- The leads of a welding robot hang in a loop beside its pedestal and slide as the robot swivels. This piece holds the bought trumpet that they slide through.
- Datum: midway between two M10 threads in the turret's ear, which are 24 mm apart along y. The ear's top is flat.
- The trumpet's centre must be at (-238, -207), so that the loop stays outside the pedestal.
- Trumpet: a 112 mm flange that rests on top, a 63.4 mm shank that passes down, and three M6 inserts on a 92 mm circle, screwed from below.
- Quantity: 400 a year.
- Load: the loop weighs about 35 N. Allow 100 N in any direction for drag.
- It moves with the turret, in spatter and dust.

The trumpet hangs 315 mm away from a small ear, at the same height. A flat arm is the cheapest link: one laser-cut mild steel plate, its small holes drilled in a jig, then painted.

With 100 N at the trumpet the root sees 31.5 N m. At 10 mm thickness and about 48 mm width, less an 11 mm screw hole, that gives roughly 50 MPa. A sideways pull turns the plate on its screws instead: 31.5 N m over 24 mm is 1.3 kN on each, which the clamped joint holds.

The arm tapers slightly, from about 48 mm at the ear to 40 at the trumpet. There it runs into a 112 mm disc, the size of the trumpet's flange, through 30 mm fillets that spare the corner. A 64 mm hole passes the shank, and three 6.6 mm holes the screws.

The model, in FreeCAD:

```python
"""Outrigger. The origin is on the robot's swivel axis, level with the pedestal's top; the datum on the ear is at (-22, -88, 575)."""

import math
import FreeCAD as App
import Part
from FreeCAD import Vector

CLEARANCE = {3: 3.4, 4: 4.5, 5: 5.5, 6: 6.6, 8: 9, 10: 11, 12: 13.5, 16: 17.5, 20: 22}

OUTRIGGER_SEAT = 575
OUTRIGGER_THICK = 10
OUTRIGGER_BOLTS = [Vector(-22, -100, OUTRIGGER_SEAT), Vector(-22, -76, OUTRIGGER_SEAT)]
TRUMPET_AT = Vector(-260, -295, OUTRIGGER_SEAT)
TRUMPET_D = 112
TRUMPET_HOLE = 64
EAR_R = 15
ARM_R = 20  # the arm's sides are tangents to this circle round the trumpet's axis
FILLET_R = 30


def polar(radius, angle, centre):
    return centre + Vector(radius * math.cos(math.radians(angle)), radius * math.sin(math.radians(angle)), 0)


def circle_of(count, d, first, centre):
    return [polar(d / 2, first + 360 * k / count, centre) for k in range(count)]


def tangent_normal(a, b, ra, rb):
    """The direction in which the tangent from circle a to circle b faces."""
    way = b - a
    return math.degrees(math.atan2(way.y, way.x) - math.acos((ra - rb) / way.Length))


def blend(normal, along):
    """The fillet between a side of the arm and the disc: its ends on the side and on the disc, and its middle."""
    reach = math.sqrt((TRUMPET_D / 2 + FILLET_R) ** 2 - (ARM_R + FILLET_R) ** 2)
    on_side = polar(reach, along, polar(ARM_R, normal, TRUMPET_AT))
    centre = polar(FILLET_R, normal, on_side)
    on_disc = centre + (TRUMPET_AT - centre) * (FILLET_R / (TRUMPET_D / 2 + FILLET_R))
    chord = (on_side + on_disc) * 0.5 - centre
    middle = centre + chord * (FILLET_R / chord.Length)
    return on_side, middle, on_disc


def drill(spot, d):
    return Part.makeCylinder(d / 2, OUTRIGGER_THICK + 2, spot - Vector(0, 0, 1))


low, high = OUTRIGGER_BOLTS
lower = tangent_normal(TRUMPET_AT, low, ARM_R, EAR_R)
upper = tangent_normal(high, TRUMPET_AT, EAR_R, ARM_R) % 360
low_side, low_middle, low_disc = blend(lower, lower + 90)
high_side, high_middle, high_disc = blend(upper, upper - 90)

outline = Part.Wire([edge.toShape() for edge in (
    Part.LineSegment(low_side, polar(EAR_R, lower, low)),
    Part.Arc(polar(EAR_R, lower, low), polar(EAR_R, lower / 2, low), polar(EAR_R, 0, low)),
    Part.LineSegment(polar(EAR_R, 0, low), polar(EAR_R, 0, high)),
    Part.Arc(polar(EAR_R, 0, high), polar(EAR_R, upper / 2, high), polar(EAR_R, upper, high)),
    Part.LineSegment(polar(EAR_R, upper, high), high_side),
    Part.Arc(high_side, high_middle, high_disc),
    Part.Arc(high_disc, polar(TRUMPET_D / 2, (lower + upper) / 2 + 180, TRUMPET_AT), low_disc),
    Part.Arc(low_disc, low_middle, low_side),
)])
part = Part.Face(outline).extrude(Vector(0, 0, OUTRIGGER_THICK))

holes = [drill(TRUMPET_AT, TRUMPET_HOLE)]
holes += [drill(spot, CLEARANCE[10]) for spot in OUTRIGGER_BOLTS]
holes += [drill(spot, CLEARANCE[6]) for spot in circle_of(3, 92, 40, TRUMPET_AT)]

result = part.cut(holes)
Part.show(result)
```
